A drone's spray tank comes out of its mould with a plain neck. This part gives it a threaded filler mouth.

- The tank is HDPE with a 3 mm wall. Its neck has a flat top, 98 mm across (the datum), with an 89.4 mm hole.
- The joint must be tight for good and leave no gap where pesticide can sit.
- The cap has an internal thread of 100 mm with 3 mm pitch. Its skirt reaches 15 mm below the mouth and must not touch the tank.
- In the cap lies a 3 mm sponge gasket, 84 to 100 mm across, which a hand must be able to press down by 1 mm.
- A filling hose needs at least 75 mm of opening.
- The mouth may stand up to 30 mm above the neck.
- The liquid's pressure is only 0.03 bar.
- 120 a year.

Only a weld leaves no gap, and HDPE welds to HDPE, so the ring is of the tank's material. It is round, which allows spin welding: a 102 mm flange rubs on the neck's flat top and its melt fills the shallow wedge under the rim.

The ring ends at the flange's underside, 24 mm below the mouth. An 89 mm spigot would centre it in the 89.4 mm hole, but would leave a slot 0.2 mm wide and 3 mm deep, open to the tank, and the melt can't be relied on to fill it. So the welding fixture must centre the ring on the neck, within 0.3 mm. The neck's edge is rounded by 4 mm, and the wedge under the rim is then at most 0.7 mm deep; with the ring 2 mm off centre it would be 4 mm deep on one side, too deep for the melt to fill. Inside, the flange stands 2.7 mm over the hole's edge: an open step, which drains into the tank.

I turn it from thick-walled pipe. A moulded thread would need its own tool for 120 pieces a year.

The ring stands 24 mm high. With its 3 mm flange that leaves 6 mm under the cap's skirt. The thread runs 16.5 mm down from the mouth. The bore is 84 mm, wide enough for the hose.

A 3 mm bevel opens the mouth to 90 mm, and the outer edge is chamfered to 97 mm. The land between is 3.5 mm wide. It presses on 44% less sponge than an unbevelled mouth would, so a hand can close the cap tight.

CAD program (build123d, mm):

```python
"""Neck ring."""

from build123d import *

NECK_D = 100
NECK_TOP = 416
NECK_HOLE = 84
NECK_STUB = 106
NECK_SEAT = 392
MOUTH_BEVEL = 3  # leaves a narrow land, which a hand presses into the sponge gasket


def turned(profile, plane=Plane.XY, mode=Mode.ADD):
    """A profile of (diameter, height) points, revolved about the plane's normal."""
    with BuildSketch(Plane(plane.origin, plane.x_dir, -plane.y_dir)) as sketch:
        with BuildLine():
            Polyline(*[(d / 2, z) for d, z in profile], close=True)
        make_face()
    revolve(sketch.sketch, Axis(plane.origin, plane.z_dir), mode=mode)


def ring_profile(d, length, flange):
    """A threaded ring that is spin-welded onto the tank: its mouth at z = 0, its flange below. A spigot would leave a slot in the tank's hole."""
    return [(d - 3, 0), (d, -1.5), (d, 3 - length), (flange, 3 - length), (flange, -length)]


def ring_mouth(bore):
    return [(bore + 2 * MOUTH_BEVEL, 0), (bore, -MOUTH_BEVEL)]


NECK_RING = ring_profile(NECK_D, NECK_TOP - NECK_SEAT, NECK_STUB - 4)

with BuildPart() as ring:
    turned([*ring_mouth(NECK_HOLE)[::-1], *NECK_RING, (NECK_HOLE, NECK_RING[-1][1])])

result = ring.part
```
